A spectrophotometer's grating lever needs a follower that rides on a steel cam and also trims the lever's working length by at least 0.4 mm each way during calibration. Taking the lever's underside as datum, the cam's edge lies from 4 to 8 mm below it and another moving plate passes 10.9 mm below, while an M3 pan-head screw from underneath holds the follower to the lever. The cam slides past under about 3 N, greased, each time the wavelength is changed; the fitter must be able to turn the follower with a spanner and then lock it, on 2,000 instruments a year.

A round follower with its hole off centre does both jobs. Turned about its screw, it moves its working surface without any extra part.

The hole is 0.5 mm off centre, which gives 0.5 mm of trim each way. The body is 8 mm across, so the thinnest wall beside the 3.1 mm hole is still 4 - 0.5 - 1.55 = 1.95 mm.

It is 7 mm long. That covers 3 mm of the cam's edge and leaves 3.9 mm below for the 2.4 mm screw head. Two flats, 7 mm apart and 3 mm high, take the spanner at the lever end. They stop 1 mm above the cam, so it only ever meets the full round.

The part is turned from 420 stainless, hardened against sliding wear and ground on its outside.

The part in CadQuery (millimetres):

```python
"""Span eccentric. The cam's hardened, greased follower. Turned on its screw, it trims the lever's length, and so the span, by 1.5% each way."""

import cadquery as cq

ECCENTRIC_D, ECCENTRIC_H, ECCENTRIC_FLATS, THROW = 8, 7, (7, 3), 0.5

across, high = ECCENTRIC_FLATS
flats = (
    cq.Workplane("XY")
    .rarray(across + 2, 1, 2, 1)
    .rect(2, ECCENTRIC_D)
    .extrude(-high)
)
eccentric = (
    cq.Workplane("XY")
    .circle(ECCENTRIC_D / 2)
    .moveTo(0, THROW)
    .circle(1.55)
    .extrude(-ECCENTRIC_H)
    .cut(flats)
)

result = eccentric
```
